Behind the electrics of an orchard sprayer, this part shuts the hood toward the chemical tank and helps to hold up the hood's roof. The datum is the top of the electrics tray, on the machine's centre plane. The tray is 700 mm wide, with two M6 nuts 320 mm to each side. The roof's underside is 485 mm up, with two 6.6 mm holes right above those nuts; its screws come from above, where no hand can reach under. The hood's sides stand 606 mm out up to 297 mm high, then lean in to about 475 mm at the roof. The hood slides over the part from the front. The screws lie 23 mm ahead of the tray's and the hood's rear edges, and a control box begins 44 mm ahead of them. Somebody leaning on the roof adds up to 1 kN. The yearly number is 60.

It is a wall with two feet, so one folded sheet will do: 2 mm DC01, laser cut, bent twice and powder coated. With 60 a year, no press tool is worth having.

The wall is 1,206 mm wide and 485 mm high. Its sides keep 3 to 4 mm from the hood, so that the hood slides over it without scraping the paint.

At the bottom and top a flange 700 mm wide and 36 mm deep turns forward. It reaches past the screws and still leaves 6 mm to the control box. The lower flange has 6.6 mm holes for screws into the tray. The upper one has 8.7 mm holes for self-clinching nuts, since no hand can hold a nut under the closed roof.

As a prop, the 700 mm strip between the flanges would buckle at about π² × 210,000 × 467 / 485² = 4.1 kN, four times the load. Cut edges are broken by 0.3 mm.

CAD program (CadQuery, mm):

```python
"""Bulkhead. Shuts the hood toward the tank, and props the roof.
Drawn where it stands in the machine: x runs across from the centre plane, y to the rear, z up from the floor.
The tray's top is at z = 708, and its rear edge at y = 680."""

import cadquery as cq

BEND_RADIUS = {1.5: 2, 2: 2.5, 3: 4, 4: 5}  # inside, by sheet thickness
CLEAR = {3: 3.4, 4: 4.5, 5: 5.5, 6: 6.6, 8: 9, 10: 11, 12: 13.5}  # ISO 273 medium
EDGE_BREAK = 0.3  # brushed off the cut edges of large panels that a hand meets
CLINCH = {5: 6.4, 6: 8.7}  # holes for self-clinching nuts

FENDER_Z = 675
BAR_H = 30
DECK_Z = FENDER_Z + BAR_H
SKIN = 2
HOOD_REAR = 680
HOOD_X = 608
KNEE_Z = 1005
ROOF_Z = 1195
ROOF_X = 476
TRAY_X = 350
TRAY_T = 3
TRAY_Z = DECK_Z + TRAY_T
BULKHEAD_SCREWS = [(-320, 657), (320, 657)]
CASE_BACK = 636

y, top = HOOD_REAR - 2, ROOF_Z - SKIN
front = CASE_BACK + 6
inner = BEND_RADIUS[SKIN]
bend = inner + SKIN  # outside radius

# The middle, with a flange folded forward at the tray and at the roof
part = (
    cq.Workplane("YZ")
    .moveTo(front, TRAY_Z)
    .lineTo(y - bend, TRAY_Z)
    .tangentArcPoint((y, TRAY_Z + bend), relative=False)
    .lineTo(y, top - bend)
    .tangentArcPoint((y - bend, top), relative=False)
    .lineTo(front, top)
    .lineTo(front, top - SKIN)
    .lineTo(y - bend, top - SKIN)
    .tangentArcPoint((y - SKIN, top - bend), relative=False)
    .lineTo(y - SKIN, TRAY_Z + bend)
    .tangentArcPoint((y - bend, TRAY_Z + SKIN), relative=False)
    .lineTo(front, TRAY_Z + SKIN)
    .close()
    .extrude(TRAY_X, both=True)
)

# The panel across the whole hood
half = [(HOOD_X - 5, TRAY_Z + 8), (HOOD_X - 5, KNEE_Z - 2), (ROOF_X, top - 8)]
panel = (
    cq.Workplane("XZ", origin=(0, y, 0))
    .polyline(half + [(-x, z) for x, z in half[::-1]])
    .close()
    .extrude(SKIN)
)
part = part.union(panel)

# Screws into the tray, and clinch nuts under the roof
part = part.cut(
    cq.Workplane("XY", origin=(0, 0, TRAY_Z))
    .pushPoints(BULKHEAD_SCREWS)
    .circle(CLEAR[6] / 2)
    .extrude(SKIN)
)
part = part.cut(
    cq.Workplane("XY", origin=(0, 0, top))
    .pushPoints(BULKHEAD_SCREWS)
    .circle(CLINCH[6] / 2)
    .extrude(-SKIN)
)


def on_bend(edge):
    """The lines where a bend runs into a flat span the full width behind the flanges' front edges."""
    return abs(edge.Length() - 2 * TRAY_X) < 1e-3 and edge.Center().y > front + 1


# Both sides of the cut outline
result = (
    part.edges("%LINE")
    .filter(lambda edge: edge.Length() > SKIN + EDGE_BREAK and not on_bend(edge))
    .chamfer(EDGE_BREAK)
)
```
